In an electric cylinder whose servo stands beside the barrel, this plate carries both above a belt housing and passes up to 10.7 kN along the screw; 240 are needed a year. With the screw axis as datum, a bearing block with a Ø40 × 3 pilot sits above, clamped to the barrel by four M6 cap screws on a 45 mm square, and the motor axis lies at x = 75 mm: pilot Ø50 × 3, four Ø5.5 holes on Ø70 at 45°, Ø42 pulley already on its shaft, and a belt that is taut at 74.4 mm and must be slackened to go on. Below lies the housing, 156 × 76 mm from x = −40.5, whose pocket joins Ø64 round the screw to Ø52 round x = 75, with M5 screws at x = −33 and 75, y = ±31; the cylinder also needs an M4 earth point.

Belt tension decides most of this plate. The motor's seat, pulley opening and screw holes are all slots with 4 mm of travel, so its axis can move from 73 to 77 mm: in to hook on the belt, out to tighten it. The pulley opening is 44 mm wide, so the motor goes in with its Ø42 pulley fitted.

The motor's M5 nuts lie in 8.2 mm slots from below, whose flanks stop them turning, and 6 mm of plate remains above them to clamp on.

It is milled from 6061, 12 mm thick, with the housing's outline. A 2 mm register, 0.1 mm smaller than the pocket, centres the housing. Barrel screw heads sink into the underside, clear of the belt. The block and the motor both stand on the top face, which is milled flat in one set-up with their seats; that face keeps the two shafts parallel. An M4 thread in the end face takes the earth lead.

CAD program (CadQuery, mm):

```python
"""Motor plate. The motor slides in its slots to tension the belt; the slots' flanks hold its nuts. Its screws get 2.5 N m."""

import math
import cadquery as cq

PITCH = {3: 0.5, 4: 0.7, 5: 0.8, 6: 1, 12: 1.75, 16: 2}
CLEARANCE = {3: 3.4, 4: 4.5, 5: 5.5, 6: 6.6}
COUNTERBORE = {4: 8, 5: 9.5, 6: 11}
DRILL_POINT = 0.3  # of the diameter
LEAD_IN = 0.5
PILOT_D = 40
MOTOR_X = 75  # screw to the middle of the motor's slots
HOUSING_L = 156
HOUSING_W = 76
HOUSING_R = 3
POCKET_ENDS = (64, 52)
PULLEY_WAY = 44
HOUSING_SCREW_X = -33
HOUSING_SCREW_Y = 31
EARTH_THREAD = 7  # in the end of the motor plate
PLATE_T, REGISTER_H, REGISTER_PLAY = 12, 2, 0.1
BELT_TAKE_UP, NUT_SLOT_L, NUT_SLOT_W, NUT_SLOT_Z = 4, 6, 8.2, 6
PORT_PITCH = 45
HEAD_SINK = 6.5
MOTOR_PILOT = (50, 3)
MOTOR_CIRCLE = 70


def polar(radius, angle):
    return radius * math.cos(math.radians(angle)), radius * math.sin(math.radians(angle))


def corners(length, width, x=0, y=0):
    return [(x + i * length / 2, y + j * width / 2) for i, j in ((1, 1), (-1, 1), (-1, -1), (1, -1))]


def revolved(outline):
    """A solid of revolution about z through (diameter, z) corners."""
    return cq.Workplane("XZ").polyline([(d / 2, z) for d, z in outline]).close().revolve(360, (0, 0), (0, 1))


def tap_drill_depth(size, depth):
    return depth + 1.5 * PITCH[size]


def tapped_hole(size, depth):
    """The tool for a blind tapped hole down from the origin."""
    core, bottom = size - PITCH[size], tap_drill_depth(size, depth)
    return revolved([(0, 0), (size, 0), (size, -depth), (core, -depth), (core, -bottom), (0, -bottom - DRILL_POINT * core)])


def seat(diameter, depth):
    """The tool for a flat-bottomed seat with a lead-in down from the origin."""
    return revolved([(0, 0), (diameter + 2 * LEAD_IN, 0), (diameter, -LEAD_IN), (diameter, -depth), (0, -depth)])


PORTS = corners(PORT_PITCH, PORT_PITCH)
HOUSING_SCREWS = [(x, s * HOUSING_SCREW_Y) for x in (HOUSING_SCREW_X, MOTOR_X) for s in (-1, 1)]
MOTOR_HOLES = [polar(MOTOR_CIRCLE / 2, a) for a in range(45, 360, 90)]


def racetrack(width, length, points, z=0):
    return cq.Workplane("XY", origin=(0, 0, z)).pushPoints(points).slot2D(length + width, width)


def pear_flank(large, small, span):
    """The ends of the tangent, on the +y side, to a large circle at the origin and a small one on the x axis."""
    angle = math.degrees(math.acos((large - small) / 2 / span))
    x, y = polar(small / 2, angle)
    return polar(large / 2, angle), (span + x, y)


def pear(large, small, span):
    (ax, ay), (bx, by) = pear_flank(large, small, span)
    return (
        cq.Workplane("XY")
        .moveTo(ax, -ay)
        .lineTo(bx, -by)
        .threePointArc((span + small / 2, 0), (bx, by))
        .lineTo(ax, ay)
        .threePointArc((-large / 2, 0), (ax, -ay))
        .close()
    )


MOTOR_SLOTS = [(MOTOR_X + x, y) for x, y in MOTOR_HOLES]
MOTOR_SEAT_W, MOTOR_SEAT_DEPTH = MOTOR_PILOT[0] + 0.2, MOTOR_PILOT[1] + 0.5
PLATE_EARTH = cq.Location(((MOTOR_X + HOUSING_L) / 2, 0, PLATE_T / 2), (0, 90, 0))

TOP = cq.Workplane("XY", origin=(0, 0, PLATE_T))
UNDERSIDE = cq.Workplane(cq.Plane((0, 0, -REGISTER_H), (1, 0, 0), (0, 0, -1)))

result = (
    cq.Workplane("XY")
    .center(MOTOR_X / 2, 0)
    .rect(HOUSING_L, HOUSING_W)
    .extrude(PLATE_T)
    .edges("|Z")
    .fillet(HOUSING_R)
    .union(pear(*[d - REGISTER_PLAY for d in POCKET_ENDS], MOTOR_X).extrude(-REGISTER_H))
    .cut(seat(PILOT_D, 2 * PLATE_T).translate((0, 0, PLATE_T)))
    .cut(racetrack(PULLEY_WAY, BELT_TAKE_UP, [(MOTOR_X, 0)]).extrude(PLATE_T, both=True))
    .cut(racetrack(MOTOR_SEAT_W, BELT_TAKE_UP, [(MOTOR_X, 0)], PLATE_T).extrude(-MOTOR_SEAT_DEPTH))
    .cut(racetrack(CLEARANCE[5], BELT_TAKE_UP, MOTOR_SLOTS).extrude(PLATE_T))
    .cut(racetrack(NUT_SLOT_W, NUT_SLOT_L, MOTOR_SLOTS, NUT_SLOT_Z).extrude(-PLATE_T))
    .copyWorkplane(UNDERSIDE)
    .pushPoints(PORTS)
    .cboreHole(CLEARANCE[6], COUNTERBORE[6], HEAD_SINK + REGISTER_H)
    .copyWorkplane(TOP)
    .pushPoints(HOUSING_SCREWS)
    .hole(5)
    .cut(tapped_hole(4, EARTH_THREAD).val().moved(PLATE_EARTH))
)
```
